Four of these hold the battery deck of a drone 42 mm above its floor, away from the corners, which have their own supports. Each stands on an 8 mm boss and takes an M3 screw on its axis at both ends, the lower one reaching 7 mm in and the upper one 9 mm; a circuit board's edge passes 7 mm from the axis. In a hard landing the packs press on each with up to 65 N, the bay can be damp, and 400 are needed a year.

Length is fixed at 42 mm by floor and deck, so the diameter and the threads are what remain to choose. A 6 mm round bar of 6061-T6 stays inside the 8 mm boss and leaves 4 mm to the circuit board. Around an M3 thread it still has 1.5 mm of wall. The load hardly matters: 65 N on the 21 mm² ring beside the thread is 3 MPa.

Each end is tapped 10 mm deep, with 2 mm of core hole beyond, so neither the 7 mm nor the 9 mm screw can bottom before it clamps. Both ends are alike, and the pillar can go in either way up. It is turned, cut to length, tapped from both ends and anodised against the damp.

CAD program (build123d, mm):

```python
"""Pillar."""

import math
from build123d import *

BAY_H = 42
PITCH = {2: 0.4, 2.5: 0.45, 3: 0.5, 4: 0.7, 5: 0.8, 6: 1}
RUN_OUT = 2
PILLAR_D = 6
PILLAR_THREAD = 10
CUT = Mode.SUBTRACT


def discs(d, at=((0, 0),)):
    with BuildSketch() as s:
        with Locations(*at):
            Circle(d / 2)
    return s.sketch


def layer(sketch, z0, z1, mode=Mode.ADD, plane=Plane.XY):
    """Extrudes a sketch between two heights over a plane."""
    extrude((plane.offset(z0) * sketch).faces(), amount=z1 - z0, dir=plane.z_dir, mode=mode)


def rod(d, z0, z1, at=((0, 0),), plane=Plane.XY):
    layer(discs(d, at), z0, z1, plane=plane)


def drill(d, z0, z1, at=((0, 0),), plane=Plane.XY):
    layer(discs(d, at), z0, z1, CUT, plane)


def tap(d, z, depth, at=((0, 0),), plane=Plane.XY):
    """A blind thread from height z, downward if depth is negative, and the core hole beyond it."""
    drill(d, z, z + depth, at, plane)
    drill(d - PITCH[d], z, z + depth + math.copysign(RUN_OUT, depth), at, plane)


with BuildPart() as p:
    rod(PILLAR_D, 0, BAY_H)
    tap(3, 0, PILLAR_THREAD)
    tap(3, BAY_H, -PILLAR_THREAD)

result = p.part
```
